The floor stand of a robot arm has four upright legs of 80 mm square steel tube, 4 mm thick, welded to a 20 mm steel floor plate. In a crash, a leg's foot sees about 1 kN m, either way, in the plane of each side of the stand. We need a part that stiffens the corner between leg and plate in that plane. A weld fillet of about 4 mm already runs round the leg's foot. The facing leg is 220 mm away and gets the same part, so each may take less than 110 mm of floor; a cross rail passes 360 mm above the plate. 2,400 a year.

The part only has to tie two flat faces together, so a flat plate on edge, welded to both, is enough. It is laser-cut from 10 mm S235, which welds readily to tube and plate.

It runs 80 mm along the floor and 150 mm up the leg. Two facing ones leave 60 mm between them for the welding torch. Taken over the 150 mm height, 1 kN m is a force of about 7 kN at the top. It bends the plate most some 60 mm lower, where that is 51 mm wide: 7,000 × 60 / (10 × 51² / 6) = 97 MPa, against the steel's 235. Both ends are 25 mm wide, so neither weld finishes on a thin point.

The inner corner is cut off by 5 mm, which clears the fillet round the leg's foot. Without that the plate would ride on the weld and touch neither face.

The part in CadQuery (millimetres):

```python
"""Gusset."""

import cadquery as cq

GUSSET, GUSSET_T = [(5, 0), (80, 0), (80, 25), (25, 150), (0, 150), (0, 5)], 10

result = cq.Workplane("XY").polyline(GUSSET).close().extrude(GUSSET_T)
```
